Two cables leave a motor through a plastic block that is screwed onto a flat metal seat. This part seals round them and gives the block something soft to clamp them against. Datum: the block's front face and the seat.

The cables are 6.5 and 6 mm thick, side by side at 5.3 mm either side of the middle, 5.6 mm above the seat. The thicker one is on the left, seen from in front of the block with the seat below. The block's opening is 20.6 mm wide and 10.4 mm high for the first 1.5 mm, then 23 by 11.8 mm for the 0.5 to 0.8 mm that is left of the front wall. Behind the wall the block is hollow and up to 13.4 mm high. A rib 2.2 mm behind the step presses both cables toward the seat, and 18.5 mm of width is free there.

It is threaded on before the cable ends are crimped, and slides back along the cables while they are plugged in. Pulls on the cables must not draw it out. Workshop air, some oil. 10,000 a year.

Sealing comes from making the rubber larger than its space. It stands 0.6 mm below the seat's level, so screwing the block down squeezes it. The two holes are 5.8 and 5.3 mm, each 0.7 mm under its cable.

NBR withstands oil. The mould opens along the cables, which forms both holes without loose cores. The ring round each cable needs no slit, since the part is threaded on.

A nose fills the opening, and a wider flange behind it, 23 mm wide and 12.4 mm high, can't pull through. Behind the flange a saddle runs on for 2.6 mm. It is 18 mm wide and stands only 4 mm above the seat, so it supports the cables from below and leaves their tops bare for the clamping rib.

The model, in FreeCAD:

```python
"""Grommet."""

import math

import FreeCAD as App
import Part
from FreeCAD import Vector

DRAFT = 1
BLOCK_L = 33
CABLE_Y, CABLE_H, MOTOR_CABLE_D, ENCODER_CABLE_D = 5.3, 5.6, 6.5, 6
GROMMET_NOSE, GROMMET_FLANGE, GROMMET_SADDLE = (1.5, 20.6, 10.4), (2.2, 23, 11.8), (2.6, 18, 4)  # length, width, height
GROMMET_BACK = GROMMET_NOSE[0] + GROMMET_FLANGE[0]
SQUEEZE, GROMMET_GRIP = 0.6, 0.7  # higher than its pocket, and bored under the cables: where the front wall holds them down, nose and flange give 5% of their height between the cables, and 18 to 25% of the rubber in line with them; behind the wall the flange can rise


def drafted(x, length, width, start, end, angle):
    """The rectangle raised from one height to another, narrowing by the draft angle."""
    inset = (end - start) * math.tan(math.radians(angle))
    sections = []
    for z, d in ((start, 0), (end, inset)):
        x0, x1, y = x + d, x + length - d, width / 2 - d
        sections.append(Part.makePolygon([
            Vector(x0, -y, z), Vector(x1, -y, z), Vector(x1, y, z), Vector(x0, y, z), Vector(x0, -y, z),
        ]))
    return Part.makeLoft(sections, True, True)


def grommet_body(start=0):
    parts = []
    for x, (length, width, height) in ((0, GROMMET_NOSE), (GROMMET_NOSE[0], GROMMET_FLANGE)):
        parts.append(drafted(x, length + (1 if x == 0 else 0), width, start, height, DRAFT))
    return parts[0].fuse(parts[1])


def cable_ways(height, under=0):
    ways = []
    for y, d in ((CABLE_Y, MOTOR_CABLE_D), (-CABLE_Y, ENCODER_CABLE_D)):
        ways.append(Part.makeCylinder((d - under) / 2, BLOCK_L, Vector(0, y, height), Vector(1, 0, 0)))
    return ways


length, width, height = GROMMET_SADDLE
saddle = Part.makeBox(2 * length, width, height + SQUEEZE, Vector(GROMMET_BACK - length, -width / 2, -SQUEEZE))
grommet = grommet_body(-SQUEEZE).fuse(saddle).removeSplitter()
grommet = grommet.cut(cable_ways(CABLE_H, GROMMET_GRIP)).removeSplitter()

result = grommet
Part.show(result)
```
